A compound gear forms the first reduction of a servo and passes the motion on. Heights are measured from the thrust face below it.

Requirements:
- turns freely on a fixed, greased 1.5 mm pin at about 2,800 rpm;
- driven at 9.1 mm centres by a 9-tooth brass pinion: module 0.3, 20°, shift +0.4, height −0.2 to 1.3 mm; reduction 5.67:1, 4 N at stall;
- drives, at 8.8 mm centres on the same side, a 48-tooth gear: module 0.3, 22.5°, shift −0.55, height 1.55 to 2.95 mm; reduction 4.36:1, 17 N at stall;
- slides in sideways under a roof at 1.6 mm, which covers the motor pinion;
- the next gear on the pin begins at 3.3 mm;
- 20,000 a year.

The ratios fix 51 teeth on the wheel and 11 on the pinion. The pinion's load decides the material: 17 N on a 1.4 mm face at module 0.3 is 40 MPa nominal, and about 140 MPa at the root. PPS-GF40 stands it; unfilled acetal would not.

Both sets of teeth are moulded as one piece, since a hob couldn't run out past the wheel. The melt enters through the bore, so no weld line crosses a tooth.

The wheel is 1 mm thick, which lets it pass under the roof with 0.55 mm to spare. The pinion is 2.2 mm long and covers the driven gear's whole face. Together they are 3.2 mm high and leave 0.05 mm at each end. The bore is 1.55 mm, 0.05 mm over the pin, with a lead-in at both ends. The pinion's teeth are chamfered at the top, where the next gear slides into mesh.

CAD program (CadQuery, mm):

```python
"""First gear. Z = 0 is the wheel's underside, 0.05 mm above the thrust face."""

import math
import cadquery as cq

PLAY = 0.1
BORE_PLAY = 0.05


class Teeth:
    def __init__(self, count, shift, addendum):
        self.count, self.shift, self.addendum = count, shift, addendum


class Mesh:
    def __init__(self, module, pressure_angle, centres, pinion, wheel):
        self.module, self.pressure_angle, self.centres = module, pressure_angle, centres
        self.pinion, self.wheel = pinion, wheel


MESH_1 = Mesh(0.3, 20, 9.1, Teeth(9, 0.4, 0.95), Teeth(51, -0.15, 1.05))
MESH_3 = Mesh(0.4, 22.5, 8.8, Teeth(9, 0.15, 1.05), Teeth(35, -0.15, 0.8))
MESH_2 = Mesh(0.3, 22.5, MESH_3.centres, Teeth(11, 0.4, 0.95), Teeth(48, -0.55, 0.95))
DEDENDUM, BACKLASH, SMALL_LEAD_IN = 1.2, 0.05, 0.15
MIDDLE_PIN_D = 1.5
MIDDLE_BORE = MIDDLE_PIN_D + BORE_PLAY
GEAR_1_FACE = 1
GEAR_1_PINION = 2.2


def polar(r, angle):
    return r * math.cos(angle), r * math.sin(angle)


def tip_diameter(mesh, teeth):
    return mesh.module * (teeth.count + 2 * (teeth.addendum + teeth.shift))


def involute_gear(mesh, teeth, z):
    """The plan of a spur gear with a tooth on +X. Each root is one arc, tangent to both flanks."""
    pressure, step = math.radians(mesh.pressure_angle), 2 * math.pi / teeth.count
    pitch = mesh.module * teeth.count / 2
    base, root = pitch * math.cos(pressure), pitch - mesh.module * (DEDENDUM - teeth.shift)
    at_base = (math.pi / 2 + 2 * teeth.shift * math.tan(pressure) - BACKLASH) / teeth.count + math.tan(pressure) - pressure

    def root_radius(roll):
        """The bottom of the arc that meets the flanks at this roll angle."""
        turn = step / 2 - at_base + roll
        return base * (1 / math.cos(turn) - math.tan(turn) + roll)

    foot, tip = 0.0, math.tan(math.acos(2 * base / tip_diameter(mesh, teeth)))
    while root_radius(foot) < root:
        foot += 0.001
    points = 5 if teeth.count < 50 else 3  # the tighter involutes take two arcs
    rolls = [foot + (tip - foot) * n / (points - 1) for n in range(points)]
    flank = [(base * math.hypot(1, roll), at_base - roll + math.atan(roll)) for roll in rolls]
    (foot_r, foot_half), (tip_r, tip_half) = flank[0], flank[-1]
    plan = cq.Workplane("XY", origin=(0, 0, z)).moveTo(*polar(foot_r, -foot_half))
    for k in range(teeth.count):
        rising = [polar(r, k * step - half) for r, half in flank]
        falling = [polar(r, k * step + half) for r, half in reversed(flank)]
        for n in range(1, points, 2):
            plan = plan.threePointArc(rising[n], rising[n + 1])
        plan = plan.lineTo(*polar(tip_r, k * step + tip_half))
        for n in range(1, points, 2):
            plan = plan.threePointArc(falling[n], falling[n + 1])
        plan = plan.threePointArc(polar(root_radius(foot), (k + 0.5) * step), polar(foot_r, (k + 1) * step - foot_half))
    return plan.close()


def pinion_teeth(mesh, z0, z1):
    """A mesh's pinion, its teeth chamfered at z1, where they slide into mesh."""
    envelope = (
        cq.Workplane("XY", origin=(0, 0, z0))
        .circle(tip_diameter(mesh, mesh.pinion) / 2 + PLAY)
        .extrude(z1 - z0)
        .faces(">Z")
        .edges()
        .chamfer(SMALL_LEAD_IN + PLAY)
    )
    return involute_gear(mesh, mesh.pinion, z0).extrude(z1 - z0).intersect(envelope)


def wheel_plan(mesh, z):
    return involute_gear(mesh, mesh.wheel, z)


def gear_bore(d, z0, z1):
    """A gear's running bore, with a lead-in at each end."""
    r, lead_in = d / 2, SMALL_LEAD_IN
    return (
        cq.Workplane("XZ")
        .polyline([(0, z0), (r + lead_in, z0), (r, z0 + lead_in), (r, z1 - lead_in), (r + lead_in, z1), (0, z1)])
        .close()
        .revolve(360, (0, 0, 0), (0, 1, 0))
    )


top = GEAR_1_FACE + GEAR_1_PINION
result = (
    wheel_plan(MESH_1, 0)
    .extrude(GEAR_1_FACE)
    .union(pinion_teeth(MESH_2, GEAR_1_FACE, top))
    .cut(gear_bore(MIDDLE_BORE, 0, top))
)
```
